Inner half of a toy robot's left thigh. Datum: the hip's axis and the leg's middle plane.

- Knee: 73 mm below and 1 ahead of the hip. The joint drum, 33 mm across, turns between shin cheeks 14.25 mm each side of the middle, on a shin tube 8.25 mm across at the inner cheek.
- Outer half: the seam crosses the middle plane at the knee and leans 6° inward going up. Its bosses, 5.4 mm across for 2.6 mm tapping screws, end 1 mm inside the middle plane, at 3.5 ahead and 51 below, and 22 behind and 37 below.
- Pelvis: its face is 16.5 mm inward. A hexagonal key, 10 mm across flats, reaches to 8 mm from the middle and brings up to 3.4 N·m.
- A 3 mm pin, 10 long, centred 9.5 ahead and 71.5 below, carries a 4 mm thick link.
- An 18 mm wide link runs down inside from behind the hip to behind the knee. It hangs on a pelvis knuckle, 7 mm across, 21 behind and 2 below, which reaches to 13.9 mm from the middle; the thigh swings 16° each way past it.
- A motor plug 7.3 mm across must pass beside the key.

100,000 a year.

Nearly every interface lies square to the leg's middle plane, so an ABS half shell drawn that way forms them all. Walls are 1.6 mm.

The hip's torque sets the strongest feature. The key's socket runs from the wall, 15.7 mm inward of the middle, to the key's end. It lies in a boss 14.6 mm across, which leaves 1.5 mm outside the hexagon's corners, and has only 0.06 mm of play across flats.

At the knee the half drum ends 14 mm from the middle, 0.25 mm from the cheek, and runs on the shin's tube in an 8.5 mm bore. Two tubes take the outer half's bosses and the screw heads, sunk from the inner side.

A seat 3 mm deep holds one end of the link pin. The back is open near the hip and behind the knee for the broad link. An 8 mm hole, 12.6 mm from the hip's axis, passes the plug.

CAD program (CadQuery, mm):

```python
"""Left thigh inner, drawn in its place on the robot: x runs outward, y to the rear, z up.
The hip's axis lies at y = -3, z = 186, the leg's middle plane at x = 45."""

import math
import cadquery as cq

WALL = 1.6
DRAFT = 1.5  # shells and openings
PIN_DRAFT = 0.6  # bosses, wells and ribs
PLAY = 0.25  # running fits, on the diameter
ROUND = 99  # a blend that takes all the room between two corners
CLEAR_D, WELL_D = 2.9, 5.2
BOSS_D, TUBE_D, SPIGOT = 5.4, 7.6, 1  # each boss enters its tube, which locates the halves
LINK_PIN_D = 3
PIN_BOSS_D = 6
HIP = (-3, 186)
KNEE = (-4, 113)
LEG_X = 45
THIGH_PIN = (-12.5, 114.5)


def spans(corners, blends):
    """A run of corners as straights and rounded turns, each a list of places along the run."""
    lengths, blends = [(b - a).Length for a, b in zip(corners, corners[1:])], [0, *blends, 0]
    out = []
    for k, length in enumerate(lengths):
        a, b = blends[k] / length, blends[k + 1] / length
        if a + b > 0.85:
            a = a if a < min(b, 0.5) else 1 - b if b < 0.5 else 0.5
            b = 1 - a
        if a:
            out[-1].append(k + a)
        if a + b < 0.999:
            out.append([k + a, k + 1 - b])
        if b:
            out.append([k + 1 - b, k + 1])
    return out


def sunk(net, inset, parting, ends):
    """The net moved inward by inset; its edges stay on the parting plane, its first and last rows flat."""
    def normals(i, j):
        along = [net[k + 1][j] - net[k][j] for k in (i - 1, i) if 0 <= k < len(net) - 1]
        across = [net[i][k + 1] - net[i][k] for k in (j - 1, j) if 0 <= k < len(net[0]) - 1]
        return [a.cross(b).normalized() for a in along for b in across]

    pull = parting.zDir
    axes = [cq.Vector(1, 0, 0), cq.Vector(0, 1, 0), cq.Vector(0, 0, 1)]
    inward = -math.copysign(1, sum(n.dot(pull) for j in range(len(net[0])) for n in normals(len(net) // 2, j)))
    out = [[None] * len(row) for row in net]
    for i, row in enumerate(net):
        for j, point in enumerate(row):
            faces = [n * inward for n in normals(i, j)]
            mean = sum(faces, cq.Vector()).normalized()
            rules = [(n, inset, 1) for n in faces] + [(e, inset * mean.dot(e), 0.1) for e in axes]
            on_seam, on_end = j in (0, len(row) - 1), i in (0, len(net) - 1)
            rules += [(pull, 0, 100)] * on_seam + [(ends[i > 0], inset, 100)] * on_end
            a, b, c = (sum((n * (n.toTuple()[k] * weight) for n, _, weight in rules), cq.Vector()) for k in range(3))
            goal = sum((n * (far * weight) for n, far, weight in rules), cq.Vector())
            move = cq.Vector(goal.dot(b.cross(c)), goal.dot(c.cross(a)), goal.dot(a.cross(b))) * (1 / a.dot(b.cross(c)))
            move -= pull * (move.dot(pull) * on_seam)
            square = ends[i > 0] - pull * ends[i > 0].dot(pull)
            out[i][j] = point + move + square * (on_end * (inset - move.dot(ends[i > 0])) / square.dot(ends[i > 0]))
    return out


def patch(poles):
    """A Bezier surface over two or three rows of poles."""
    if len(poles) > len(poles[0]):
        poles = [list(column) for column in zip(*poles)]
    face = cq.Face.makeRuledSurface(cq.Edge.makeBezier(poles[0]), cq.Edge.makeBezier(poles[-1]))
    if len(poles) == 2:
        return face
    surface = face._geomAdaptor()
    surface.IncreaseDegree(2, 2)
    for i, row in enumerate(poles):
        for j, pole in enumerate(row):
            surface.SetPole(j + 1, i + 1, pole.toPnt())
    return face.trim(0.0, 1.0, 0.0, 1.0)


def sculpt(rows, along, across, parting, inset=0):
    """Half a body, lofted over rows of corners that run from the parting plane round to it again.
    along and across say how far the blends reach at the inner rows and corners; the flat ends lean in by the draft."""
    net, ends = [[cq.Vector(*p) for p in row] for row in rows], []
    pull = cq.Vector(*(round(v) for v in parting.zDir.toTuple()))
    for i, k in ((0, 1), (-1, -2)):
        square = pull.cross(net[i][-1] - net[i][0]).normalized()
        square *= math.copysign(1, square.dot(net[k][0] + net[k][-1] - net[i][0] - net[i][-1]))
        ends.append((square - pull * slope(DRAFT)).normalized())
        square -= parting.zDir * square.dot(parting.zDir)
        net[i] = [p - square * ((p - net[i][0]).dot(ends[-1]) / square.dot(ends[-1])) for p in net[i]]
    down = spans([row[0] for row in net], along)
    round_about = spans(net[len(net) // 2], across)
    if inset:
        net = sunk(net, inset, parting, ends)

    def at(s, t):
        i, j = min(int(s), len(net) - 2), min(int(t), len(net[0]) - 2)
        low, high = (row[j] + (row[j + 1] - row[j]) * (t - j) for row in net[i:i + 2])
        return low + (high - low) * (s - i)

    def curve(points):
        return cq.Edge.makeBezier(points) if len(points) > 2 else cq.Edge.makeLine(*points)

    def flat(edges):
        return cq.Face.makeFromWires(cq.Wire.assembleEdges(edges))

    last, right = len(net) - 1, len(net[0]) - 1
    faces = [patch([[at(s, t) for t in b] for s in a]) for a in down for b in round_about]
    chords = [[at(s, 0), at(s, right)] for s in (0, last)]
    faces += [flat([curve(chord), *(curve([at(s, t) for t in b]) for b in round_about)]) for s, chord in zip((0, last), chords)]
    faces.append(flat([*map(curve, chords), *(curve([at(s, t) for s in a]) for a in down for t in (0, right))]))
    return cq.Workplane(obj=cq.Solid.makeSolid(cq.Shell.makeShell(faces)))


def slope(angle):
    return math.tan(math.radians(angle))


def turned(point, *profile):
    """A body of revolution about a line along x through point (y, z). The profile lists (diameter, place) from end to end."""
    plane = cq.Plane(origin=(0, *point), xDir=(0, 0.6, 0.8), normal=(0, 0.8, -0.6))
    corners = [(0, profile[0][1]), *((d / 2, place) for d, place in profile), (0, profile[-1][1])]
    return cq.Workplane(plane).polyline(corners).close().revolve(360, (0, 0, 0), (0, 1, 0))


def post(point, d, tip, root, draft=PIN_DRAFT):
    """A boss or core pin: d across at its tip, growing towards its root."""
    return turned(point, (d, tip), (d + 2 * abs(root - tip) * slope(draft), root))


def prism(corners, tip, root, draft=DRAFT, grow=0):
    """A drafted extrusion along x: the corners, moved out by grow, at its tip; it widens towards its root."""
    points = [complex(*c) for c in corners]

    def outline(at, out):
        moved = []
        for k, point in enumerate(points):
            u, v = (w / abs(w) for w in (point - points[k - 1], points[(k + 1) % len(points)] - point))
            corner = point - 1j * (u + v) * out / (1 + (u.conjugate() * v).real)
            moved.append(cq.Vector(at, corner.real, corner.imag))
        return cq.Wire.makePolygon(moved, close=True)

    wires = [outline(tip, grow), outline(root, grow + abs(root - tip) * slope(draft))]
    return cq.Workplane(obj=cq.Solid.makeLoft(wires, True))


def oblong(u0, u1, v0, v1):
    return [(u0, v0), (u1, v0), (u1, v1), (u0, v1)]


def beyond(parting):
    """All that lies behind a parting plane."""
    return cq.Workplane(parting).rect(1200, 1200).extrude(-300)


def seat(point, d, pin, tip, depth, root):
    """A boss with a straight, chamfered seat for a pin; a thinner core runs on below it."""
    way = math.copysign(1, root - tip)
    bore = [(pin + 0.6, tip), (pin, tip + way * 0.3), (pin, tip + way * depth), (pin - 0.5, tip + way * depth), (pin - 0.5 - 2 * (abs(root - tip) - depth) * slope(PIN_DRAFT), root)]
    return post(point, d, tip, root).cut(turned(point, *bore))


def screw_wells(screws):
    """Through each tube: the socket for the boss, the screw's hole and the well for its head."""
    steps = [(BOSS_D + 0.35, 0), (BOSS_D + 0.15, SPIGOT), (CLEAR_D, SPIGOT), (CLEAR_D, SPIGOT + WALL), (WELL_D, SPIGOT + WALL), (WELL_D + 120 * slope(PIN_DRAFT), SPIGOT + WALL + 60)]
    return [turned(point, *((d, meet - at) for d, at in steps)) for point, meet in screws]


def polar(centre, radius, angle):
    return centre[0] + radius * math.cos(math.radians(angle)), centre[1] + radius * math.sin(math.radians(angle))


def hexagon(centre, flats):
    return [polar(centre, flats / math.sqrt(3), 60 * k) for k in range(6)]


THIGH = [(116, -32, 130, 20, 21.5), (124, -34, 137, 24, 21), (146, -32, 148, 25, 18.5), (160, -28.5, 160, 26, 15.5), (174, -24.5, 174, 26.5, 16.5), (192, -18, 192, 21, 20), (200, -11, 200, 12, 24)]
THIGH_LEAN = 6
THIGH_FLAT = 29.3  # the face towards the pelvis
POCKET = [(118, -36, 6), (128, -38.5, 9), (150.5, -36.5, 11.5)]  # (z, front, half width)
DRUM_D = 33
DRUM_HALF = 14
CHEEK_D = 30
THIGH_PARTING = cq.Plane(origin=(LEG_X, 0, KNEE[1]), xDir=(0, 1, 0), normal=(-1, 0, -slope(THIGH_LEAN)))


def thigh_seam(z):
    return LEG_X - (z - KNEE[1]) * slope(THIGH_LEAN)


def thigh_loft(inset=0):
    def row(z0, front, z1, rear, inner):
        shape = ((0, 0), (0.7, 0.03), (1, 0.24), (1, 0.72), (0.62, 0.98), (0, 1))
        heights = [z0 + (z1 - z0) * v for _, v in shape]
        return [(thigh_seam(z) + (inner - thigh_seam(z)) * u, front + (rear - front) * v, z) for (u, v), z in zip(shape, heights)]
    return sculpt([row(*r) for r in THIGH], [1.5, ROUND, 4, ROUND, 2], [3, 3, ROUND, 7], THIGH_PARTING, inset)


def thigh_pocket(inset):
    rows = [[(thigh_seam(z) - x, y, z) for x, y in ((0, front), (half - 1.5, front + 0.8), (half + 0.5, -25), (0, -22))] for z, front, half in POCKET]
    return sculpt(rows, [ROUND], [2.5, 0], THIGH_PARTING, inset)


def thigh_body(inset=0):
    face = LEG_X - (DRUM_HALF - inset)
    cheek = post(KNEE, CHEEK_D + 0.8 + 2 * inset, face, LEG_X - 35, DRAFT)
    drum = post(KNEE, DRUM_D - 0.8 - 2 * inset, face, LEG_X + 3, DRAFT).cut(beyond(THIGH_PARTING))
    # the hollow that takes the pelvis
    hollow = turned((0, 198), (54 + inset, THIGH_FLAT + inset), (76 + inset, 16 + inset), (78 + inset, 5))
    return thigh_loft(inset).union(thigh_pocket(inset)).cut(cheek).union(drum).cut(hollow)


LINK_HALF = 2  # half the lower link's thickness
KNEE_SCREW = [(KNEE, LEG_X + 17)]
REAR_LINK_HALF = 9
HIP_KEY = 10
HIP_KEY_END = 37
THIGH_SCREWS = [((-6.5, 135), LEG_X), ((19, 149), LEG_X)]
HIP_WIRES, WIRE_HOLE_D = polar(HIP, 12.6, 215), 8  # passes the motor's plug, 7.3 across its corners
REAR_LINK_X = 40.5  # its middle at the pelvis


def thigh_openings():
    def notch(y0, y1, z0, z1, x):
        return prism(oblong(y0, y1, z0, z1), x, thigh_seam(z0) + 4, 1)
    return [notch(12.3, 32, 174.5, 195, REAR_LINK_X - (REAR_LINK_HALF + 5.5)), notch(11, 30, 121, 140, LEG_X - 1 - (REAR_LINK_HALF + 1.6)),
            notch(-17, 5, 94, 105.5, LEG_X - 3.2)]


def hip_key(grow=0):
    return prism(hexagon(HIP, HIP_KEY), HIP_KEY_END + 1, THIGH_FLAT - 1, PIN_DRAFT, grow)


def hip_wire_hole():
    return post(HIP_WIRES, WIRE_HOLE_D, THIGH_FLAT + 2.5, THIGH_FLAT - 4)


def thigh_holes():
    """The knee's bearing, and at the hip the key's socket and the way for the wires."""
    face, tube = LEG_X - DRUM_HALF, TUBE_D + 2 * (KNEE_SCREW[0][1] - LEG_X + DRUM_HALF) * slope(PIN_DRAFT)
    knee = turned(KNEE, (tube + PLAY, face + 4), (tube + PLAY, face + 0.4), (tube + 1.5, face - 0.3))
    return [knee, hip_key(0.03), hip_wire_hole(), *screw_wells(THIGH_SCREWS)]


def thigh_core():
    """All on the hollow side of the half shell's mid-wall, with the openings in its rim. Bosses and ribs end here."""
    core = beyond(THIGH_PARTING).union(thigh_body(WALL / 2))
    for opening in thigh_openings():
        core = core.union(opening)
    return core


def thigh_shell():
    far = LEG_X - 40
    ledge = thigh_pocket(-0.5).intersect(prism(oblong(-45, -27.5, 145, 149.9), far, LEG_X + 10, 0.6, grow=-0.2))
    shell = thigh_body().union(ledge).cut(thigh_body(WALL))
    for opening in thigh_openings():
        shell = shell.cut(opening)

    core = thigh_core()
    features = [
        *(post(point, TUBE_D, meet, meet - 60) for point, meet in THIGH_SCREWS),
        post(HIP, HIP_KEY + 4.6, HIP_KEY_END, far),
        post(KNEE, 24, LEG_X - (DRUM_HALF - 2.8), LEG_X - (DRUM_HALF - 1.2), 20),
        seat(THIGH_PIN, PIN_BOSS_D - 0.6, LINK_PIN_D + 0.05, LEG_X - (LINK_HALF + 0.2), 3, LEG_X - (DRUM_HALF - 1.2)),
    ]
    for feature in features:
        shell = shell.union(feature.intersect(core))
    for hole in thigh_holes():
        shell = shell.cut(hole)
    return shell


result = thigh_shell()
```
